Something must keep the foot of a full liquid tank from sliding back off a trolley, and hold it at the sides. In mm, x from the trolley's mid-plane, y rearward and z upward from the middle of its axle, all in the trolley's frame, which leans back with the tank:

- Tank: 364 wide, front y −554, back y −192, upright corners rounded to about 34. It must drop in from above.
- Frame: two upright 25 mm posts at x ±192, y −565, to which this part may be joined at z 106.
- Two more uprights of the same size stand at x ±192, y −156; keep clear of them.
- Load: the tank weighs 790 N and leans back 5 degrees; on a 5 degree ramp it pushes back with 140 N.
- Splashed with disinfectant.
- Yearly quantity: 50.

A U of tube goes round the tank's two sides and back and leaves the top free for loading. It is one length of 16 × 1.2 mm S235 with two bends, welded to the front posts and powder coated.

Its centre line runs at x ±192 and y −181. That leaves 2 mm beside the tank and 3 mm behind it, enough to drop the tank in without letting it wander. The bends have a 50 mm radius, 42 on the inside, and still clear the tank's 34 mm corners. Behind, the bends curve away from the rear uprights and pass them with nearly 20 mm to spare.

With 140 N spread over the 384 mm back, the moment is 140 × 384/8 = 6.7 N m. Over 192 mm³ that is 35 MPa. Both ends are notched to 25 mm so that they wrap the posts and give a full weld.

CAD program (FreeCAD, mm):

```python
"""Lower hoop."""

import FreeCAD as App
import Part
from FreeCAD import Vector
import math

TUBE_D, TUBE_WALL, TUBE_R, RAIL_D = 25, 1.2, 50, 16
SIDE_X = 192
POST_Y = -565
HOOP_Z = (106, 388)
HOOP_Y = -181
Z = Vector(0, 0, 1)
SIDES = (1, -1)


def bent_tube(path, d, wall):
    start = path.Edges[0].Vertexes[0].Point
    way = path.Edges[0].Vertexes[1].Point - start

    def rod(r):
        profile = Part.Wire(Part.makeCircle(r, start, way))
        return path.makePipeShell([profile], True, False)

    return rod(d / 2).cut(rod(d / 2 - wall))


COPE = 10  # a notched tube ends so far from the middle of the one it meets

end_y = POST_Y + COPE
z = HOOP_Z[0]
bend_x = SIDE_X - TUBE_R
bend_y = HOOP_Y - TUBE_R
mid = TUBE_R * math.sqrt(0.5)

LOWER_HOOP_PATH = Part.Wire([
    Part.makeLine(Vector(SIDE_X, end_y, z), Vector(SIDE_X, bend_y, z)),
    Part.Arc(
        Vector(SIDE_X, bend_y, z),
        Vector(bend_x + mid, bend_y + mid, z),
        Vector(bend_x, HOOP_Y, z),
    ).toShape(),
    Part.makeLine(Vector(bend_x, HOOP_Y, z), Vector(-bend_x, HOOP_Y, z)),
    Part.Arc(
        Vector(-bend_x, HOOP_Y, z),
        Vector(-bend_x - mid, bend_y + mid, z),
        Vector(-SIDE_X, bend_y, z),
    ).toShape(),
    Part.makeLine(Vector(-SIDE_X, bend_y, z), Vector(-SIDE_X, end_y, z)),
])

hoop = bent_tube(LOWER_HOOP_PATH, RAIL_D, TUBE_WALL)
for s in SIDES:
    hoop = hoop.cut(Part.makeCylinder(TUBE_D / 2, 2 * RAIL_D, Vector(s * SIDE_X, POST_Y, z - RAIL_D), Z))

result = hoop
Part.show(result)
```
